Between a running robot's shoulder and elbow we want a light, smooth limb that houses a drive.

Datum: the limb's top, z = 0. A plug of 56.8 fills it down to z = −10, with four M3 threads at z = −6. The elbow's spigot, 56.7 across, reaches up from z = −180 to −166, with M3 threads at z = −174. Both sets of threads stand at 45° and every 90° on. The pieces above and below are 60 across, and the limb should run flush with them.

The drive, 56 across, hangs from the plug down to z = −78, and its plugs end at −88. One 6 mm cable, with its 9 mm plugs already on, comes to it from outside on the 0° line, between z = −95 and −155. A second runs on down inside the limb to the elbow.

It carries 25 N m of twist and 38 N m of bending. 120 a year.

A standard 60 × 1.5 tube in 6061-T6 meets nearly everything: it is flush outside, and its 57 bore leaves 0.5 mm round the drive. Bending of 38 N m on a section modulus of 3,930 mm³ gives 10 MPa, so the thin wall is no worry.

The screws matter more. 25 N m shared by four of them at a radius of 29 is about 215 N each, round the tube. The bending passes through them too, and pulls along the tube: at worst two opposite screws, 58 apart, take all 38 N m, at 655 N each. Together that makes 690 N, or 153 MPa where an M3 bears on the wall, against a yield of about 275. Four radial holes of 3.4 at each end are therefore enough, 6 mm from the sawn edges.

One 12 mm hole at z = −113 lets the outer cable's plug through and then takes a rubber grommet. It lies 25 mm below the drive's plugs, which gives that cable room to bend.

The tube is sawn to 180, drilled in a jig so the holes meet their threads, and painted.

The part in FreeCAD (millimetres):

```python
"""Upper arm tube."""

import math
import FreeCAD as App
import Part
from FreeCAD import Vector

UPPER_ARM = 285
CLEAR = {2: 2.4, 2.5: 2.9, 3: 3.4, 4: 4.5, 5: 5.5, 6: 6.6, 8: 9}
GROMMET = 12
SMALL_NOSE = 5 + 3 + 1  # wall, mount screw and 1 mm
TWIST_Z = -44
ARM_CAP = 10
ARM_TUBE = 60
TUBE_WALL = 1.5
TUBE_SCREW_IN = 6
ELBOW_REACH = 62
ARM_CABLE_Z = -156
TUBE_ANGLES = (45, 135, 225, 315)


def sleeve(bore, outside, z0, z1):
    base = Vector(0, 0, z0)
    return Part.makeCylinder(outside / 2, z1 - z0, base).cut(Part.makeCylinder(bore / 2, z1 - z0, base))


def drilled(diameter, z, d, depth, angles=TUBE_ANGLES):
    """Radial drills that reach depth below the diameter, and stand 1 mm out of it."""
    drills = []
    for a in angles:
        out = Vector(math.cos(math.radians(a)), math.sin(math.radians(a)), 0)
        drills.append(Part.makeCylinder(d / 2, depth + 1, out * (diameter / 2 - depth) + Vector(0, 0, z), out))
    return drills


TWIST_FACE = TWIST_Z - SMALL_NOSE
ARM_TOP = TWIST_FACE + ARM_CAP
outside = ARM_TUBE
length = UPPER_ARM - ELBOW_REACH + ARM_TOP
cable_holes = [ARM_CABLE_Z - ARM_TOP]

tube = sleeve(outside - 2 * TUBE_WALL, outside, -length, 0)
drills = []
for z in (-TUBE_SCREW_IN, TUBE_SCREW_IN - length):
    drills += drilled(outside, z, CLEAR[3], TUBE_WALL + 0.5)
for z in cable_holes:
    drills += drilled(outside, z, GROMMET, TUBE_WALL + 1, [0])

result = tube.cut(drills)
Part.show(result)
```
